A small vee roller runs in the groove of a tram rail and keeps a welding cart on line. The roller's foot hangs on a vertical rod that slides in a block on the cart and is clamped there by an M8 screw. Please design that rod.

The block is 30 mm high with a 20.1 mm bore. The foot's top is a 4 mm plate with a 20.2 mm hole, and the rod is fixed in it for good. At the lowest setting this plate's top face lies 176 mm below the block's underside and the roller's axle 208 mm below it. The rod must not drop any further than that, even with the clamp loose. From there it must rise until the foot meets the block. Allow 300 N sideways at the roller. The parts get wet and dirty. We need 12 a year.

Bright round bar in S235 already has the size and surface for a 20.1 mm bore, so I keep its 20 mm and only face, chamfer and drill it. Zinc plating keeps the rust off. It is done after the foot is welded on, since welding over zinc gives off harmful fume and burns the coat away.

Bending is worst at the block's underside with the roller at its lowest. The groove pushes on the rim of the 50 mm roller, up to 25 mm below its axle: 300 N × 233 mm = 70 N m. On a 20 mm rod that is 69,900 / 785 = 89 MPa, well below the steel's yield.

A 4 mm cross hole, 212 mm from the lower end, takes a spring pin. At the lowest setting the pin lands on the block's top, so the rod can't fall through when the clamp is loose. The hole lies above the block there, clear of the highest bending.

The rod is 258 mm long. Its lower end sits flush with the underside of the foot's plate, ready for welding. The 1 mm chamfers lead it into block and foot.

The model, in CadQuery:

```python
"""Guide rod, upright, with its lower end on z = 0.

The heights among the constants count from the tips of the cart's wheel flanges, with the rod 70 above its lowest setting.
"""

import cadquery as cq

FLANGE_DEPTH = 12
GUIDE_Z = 247
GUIDE_BAR = 30
GUIDE_ROD_D = 20
GUIDE_ROD_TOPS = (380, 372)
GUIDE_DROPS = (70, 95)
LEG_T = 4
GUIDE_ROLLER_D = 50
GUIDE_DEPTH = 13
GUIDE_AXLE_ZS, GUIDE_FOOT_H = [FLANGE_DEPTH - GUIDE_DEPTH + drop + GUIDE_ROLLER_D / 2 for drop in GUIDE_DROPS], GUIDE_ROLLER_D / 2 + 3 + LEG_T
GUIDE_ROD_LOWS = [z + GUIDE_FOOT_H - LEG_T for z in GUIDE_AXLE_ZS]
GUIDE_STOP_ZS = [GUIDE_Z + GUIDE_BAR / 2 + drop for drop in GUIDE_DROPS]
GUIDE_PIN_Z = GUIDE_STOP_ZS[0] + 2

rod = (
    cq.Workplane("XY")
    .circle(GUIDE_ROD_D / 2)
    .extrude(GUIDE_ROD_TOPS[0] - GUIDE_ROD_LOWS[0])
    .edges("%CIRCLE")
    .chamfer(1)
)

# stop pin
pin_hole = (
    cq.Workplane("XZ", origin=(0, 0, GUIDE_PIN_Z - GUIDE_ROD_LOWS[0]))
    .circle(4 / 2)
    .extrude(GUIDE_ROD_D / 2, both=True)
)

result = rod.cut(pin_hole)
```
